- Closes a bench robot's base below and at the lower front, and carries 2 kg of electrics. 
- Datum: centre line (right positive), console nose (back positive), bench.
- Side members: undersides 18.5 high; M4 threads at ±162, 95, 218 and 342 back. Outer lips at ±174; rear frame 490 back.
- M8 foot studs pass through at (±135, 44) and (±162, 455).
- Console groove, 1.9 wide, 18 back, from 54 to 58.5 high, takes the front's upper edge.
- In the front: rocker 28.5 x 22 at 111, 36.5 high; D-shell 19.5 x 11, screws 25 apart, at -120, 32 high.
- On the floor: supply, M4, 50 x 150 about (-88, 257); card, M3, 120 x 90 about (70, 170); three drivers, M3, 112 apart, about (52, 90 and 128, 330); terminal strip, M3, 60 apart, about (-88, 420); protective earth stud, M4, at (-88, 462); three clips for the rocker's mains lead, M3, at (-3, 380), (-3, 150) and (66, 63).
- Cooling air enters below: 2,000 mm² at least, no gap over 4 mm.
- 300 yearly; sizes in mm.

One sheet can be both floor and front, with a single bend between them. I use 1.5 mm DC01 steel, laser cut, bent and powder coated; it fits the 1.9 mm groove with room for the coat.

The floor is 347.4 mm wide, which leaves 0.3 mm to each lip. The front rises to 58 mm over the bench, so it enters the groove by 4 mm and stops 0.5 mm short of its end.

The foot studs pass through 9 mm holes into the structure above, so the feet's load squeezes the sheet but does not bend it. Drivers, strip and lead clips are screwed from above into clinch nuts, which need 4.2 mm holes. The supply and the card's standoffs are screwed from below. The earth stud also comes from below, through a 4.5 mm hole; a toothed washer under its nut bites through the coat, so that the pan is earthed.

Air comes in through 21 slots of 4 x 30 mm near the front, about 2,450 mm² in all.

CAD program (CadQuery, mm):

```python
"""Floor pan."""

import cadquery as cq

CLEAR = {2.5: 2.9, 3: 3.4, 4: 4.5, 5: 5.5, 8: 9}
CLINCH_D = 4.2
SHEET, BEND_R = 1.5, 1.5
FOLD = SHEET + BEND_R
BASE_W = 364
BASE_BACK = 490
FOOT_H = 17
HALF = BASE_W / 2
PAN_TOP = FOOT_H + SHEET
CAP_T = 8
CONSOLE_HALF = HALF - CAP_T
NOSE_UNDER = 54
FASCIA_Y = 18
MAINS_ROCKER, PENDANT_SOCKET = (111, 36.5), (-120, 32)  # x, z
ROCKER_CUT, DSUB_CUT, DSUB_PITCH = (28.5, 22), (19.5, 11), 25  # KCD4 rocker; DE-size D-shell
FRONT_FOOT, REAR_FOOT = (135, 44), (162, 455)
FEET = [(side * x, y) for side in (-1, 1) for x, y in (FRONT_FOOT, REAR_FOOT)]
PAN_SCREWS = [(x * REAR_FOOT[0], y) for x in (-1, 1) for y in (95, 218, 342)]
SUPPLY_AT = (-88, 257)
SUPPLY_HOLES = (50, 150)
DRIVERS_AT, DRIVER_HOLES = [(x, 330) for x in (52, 90, 128)], 112
CARD_AT = (70, 170)
CARD_HOLES = (120, 90)
STRIP_AT, STRIP_HOLES, PAN_EARTH = (-88, 420), 60, (-88, 462)
MAINS_LANE, MAINS_CLIPS_Y, MAINS_CLIP_X = (-16, 76), (380, 150), 66  # the rocker's lead runs forward at this x, then right at this y
CLIP_EAR = 13


def grid(dx, dy, at=(0, 0)):
    return [(at[0] + i * dx / 2, at[1] + j * dy / 2) for i in (-1, 1) for j in (-1, 1)]


def window(plane, at, w, h, r, depth):
    """A rounded opening's cutter, sunk against the plane's normal."""
    return plane.center(*at).rect(w, h).extrude(-depth).edges("|Y").fillet(r)


DRIVER_SCREWS = [(x, y + k * DRIVER_HOLES / 2) for x, y in DRIVERS_AT for k in (-1, 1)]
STRIP_SCREWS = [(STRIP_AT[0] + k * STRIP_HOLES / 2, STRIP_AT[1]) for k in (-1, 1)]
MAINS_CLIPS = [(MAINS_LANE[0] + CLIP_EAR, y) for y in MAINS_CLIPS_Y] + [(MAINS_CLIP_X, MAINS_LANE[1] - CLIP_EAR)]


def make_floor_pan():
    """The floor, with the lower fascia bent up from it."""
    half, y = CONSOLE_HALF - 0.3, FASCIA_Y + FOLD
    back, top = BASE_BACK - 0.3, NOSE_UNDER + 4
    fascia = cq.Workplane("XZ", origin=(0, FASCIA_Y, 0))
    floor = cq.Workplane("XY", origin=(0, 0, PAN_TOP))

    pan = (
        cq.Workplane("YZ")
        .moveTo(back, FOOT_H)
        .lineTo(y, FOOT_H)
        .tangentArcPoint((FASCIA_Y, FOOT_H + FOLD), relative=False)
        .lineTo(FASCIA_Y, top)
        .lineTo(FASCIA_Y + SHEET, top)
        .lineTo(FASCIA_Y + SHEET, FOOT_H + FOLD)
        .tangentArcPoint((y, PAN_TOP), relative=False)
        .lineTo(back, PAN_TOP)
        .close()
        .extrude(half, both=True)
    )

    pan = (
        pan.cut(window(fascia, MAINS_ROCKER, *ROCKER_CUT, 0.5, SHEET))
        .cut(window(fascia, PENDANT_SOCKET, *DSUB_CUT, 2, SHEET))
        .copyWorkplane(fascia)
        .pushPoints([(PENDANT_SOCKET[0] + k * DSUB_PITCH / 2, PENDANT_SOCKET[1]) for k in (-1, 1)])
        .circle(3.1 / 2)
        .cutBlind(-SHEET)
    )

    pan = (
        pan.copyWorkplane(floor)
        .pushPoints([(x, 98) for x in range(-120, 121, 12)])
        .slot2D(30, 4, 90)
        .cutBlind(-SHEET)  # air inlet
    )
    for points, d in ((FEET, CLEAR[8]), (PAN_SCREWS + grid(*SUPPLY_HOLES, SUPPLY_AT) + [PAN_EARTH], CLEAR[4]),
                      (grid(*CARD_HOLES, CARD_AT), CLEAR[3]), (DRIVER_SCREWS + STRIP_SCREWS + MAINS_CLIPS, CLINCH_D)):
        pan = pan.copyWorkplane(floor).pushPoints(points).circle(d / 2).cutBlind(-SHEET)
    return pan


result = make_floor_pan()
```
